Two film capacitors at a rectifier's DC output, both 21 mm tall, need a screen against switching noise that still lets cooling air through. Take the screen's centre on the board's top as zero, with x rearward and y toward the module's middle, in mm: the capacitors fill x -12 to -0.5 and y -9.5 to 11.8, the board ends at y -20.5, an earthed side wall stands at y -23 and an insulated roof 33 up. A column of the wall takes x -7 to 0 beyond y -19, with a deeper foot below it; a socket and its contacts lie on the board from x 0 rearward and from y -17.3 inward, up to 3 high, and a block of the wall from x 9 up to 3.4. The board can have plated 1.5 holes where the screen wants them, and 100,000 screens are made a year.

A screen that is soldered straight into the board wants a metal that takes solder and bends sharply: brass C260, 0.3 thick, from a progressive die.

It is an arch 41 wide, 24 long and 31.8 high, open at both ends along the airflow. Twenty slots of 6 x 2 in the roof and six in the outer leg let air through sideways and upward too.

The outer leg would come down right on the board's edge. Its foot therefore steps in by 2 and stands on the board. A gap 9 wide in this leg clears the wall's column.

Toward the rear both legs are cut off 4.5 above the board, the inner one from x -1 and the outer from x 8, to pass over socket, contacts and block.

Four tabs, 1.2 wide, go 3 down through the 1.6 board, which leaves 1.4 for the solder to wet.

CAD program (CadQuery, mm):

```python
"""Output shield."""

import cadquery as cq

SIDES = (1, -1)
PIN_DROP = 3
SHIELD_T, SHIELD_R, SHIELD_L, SHIELD_SPAN, SHIELD_H = 0.3, 0.5, 24, 41, 31.8
SHIELD_SLOT, SLOT_PITCH, SLOT_COUNT = (6, 2), (4.5, 9), (5, 4)
LEG_SLOTS = [(i * SLOT_PITCH[0], 10 + 8 * row) for i in (1, 2) for row in range(3)]
FOOT_Y, SHIELD_TAB, SHIELD_TABS = 2 - SHIELD_SPAN / 2, 1.2, {1: (-10, -3), -1: (-10, 4.5)}
HEEL_XS, HEEL_H, COLUMN_GAP = {1: -1, -1: 8}, 4.5, (-8, 1)  # the legs clear socket, rear block and the rail's column
SHIELD_PATH = [(FOOT_Y, -PIN_DROP), (FOOT_Y, 1), (-SHIELD_SPAN / 2, 3), (-SHIELD_SPAN / 2, SHIELD_H), (SHIELD_SPAN / 2, SHIELD_H), (SHIELD_SPAN / 2, -PIN_DROP)]


def bent(path, thickness, radius):
    """Section of a bent strip, from the corners of its middle line and its inside radius."""
    corners = [cq.Vector(*point) for point in path]
    normals = [cq.Vector(a.y - b.y, b.x - a.x).normalized() for a, b in zip(corners, corners[1:])]

    def edge(offset):
        """One side of the strip: its start, three points for each bend, its end."""
        points = [corners[0] + normals[0] * offset]
        for corner, n0, n1 in zip(corners[1:-1], normals, normals[1:]):
            reach = (radius + thickness / 2) * (1 if n0.cross(n1).z > 0 else -1)
            middle = (n0 + n1).normalized()
            centre = corner + middle * (reach / middle.dot(n0))
            points += [centre + n * (offset - reach) for n in (n0, middle, n1)]
        return points + [corners[-1] + normals[-1] * offset]

    left, right = edge(thickness / 2), edge(-thickness / 2)
    section = cq.Workplane("YZ").moveTo(right[0].x, right[0].y)
    for points in (left, right[::-1]):
        section = section.lineTo(points[0].x, points[0].y)
        for a, b, c in zip(points[1:-1:3], points[2:-1:3], points[3:-1:3]):
            section = section.lineTo(a.x, a.y).threePointArc((b.x, b.y), (c.x, c.y))
        section = section.lineTo(points[-1].x, points[-1].y)
    return section.close()


def span(u0, u1, v0, v1):
    return [(u0, v0), (u1, v0), (u1, v1), (u0, v1)]


def shield_notches(side):
    """What is cut from the foot of a leg, as (x, z): it leaves two tabs and a heel."""
    end, half, low = SHIELD_L / 2 + 0.5, SHIELD_TAB / 2, -PIN_DROP - 0.4
    a, b = SHIELD_TABS[side]
    return [span(-end, a - half, low, 0), span(a + half, b - half, low, 0),
            [(b + half, low), (end, low), (end, HEEL_H), (HEEL_XS[side], HEEL_H), (HEEL_XS[side], 0), (b + half, 0)]]


shield = bent(SHIELD_PATH, SHIELD_T, SHIELD_R).extrude(SHIELD_L / 2, both=True)

for side in SIDES:
    for notch in shield_notches(side):
        shield = shield.cut(cq.Workplane("XZ").polyline(notch).close().extrude(-side * SHIELD_SPAN))

leg_cuts = (
    cq.Workplane("XZ", origin=(0, FOOT_Y + 0.5, 0))
    .polyline(span(*COLUMN_GAP, -PIN_DROP, SHIELD_H + 1)).close()
    .pushPoints(LEG_SLOTS).slot2D(*SHIELD_SLOT, angle=90)
    .extrude(SHIELD_SPAN)
)
top_slots = (
    cq.Workplane("XY", origin=(0, 0, SHIELD_H))
    .rarray(*SLOT_PITCH, *SLOT_COUNT).slot2D(*SHIELD_SLOT, angle=90)
    .extrude(SHIELD_T, both=True)
)

result = shield.cut(leg_cuts).cut(top_slots)
```
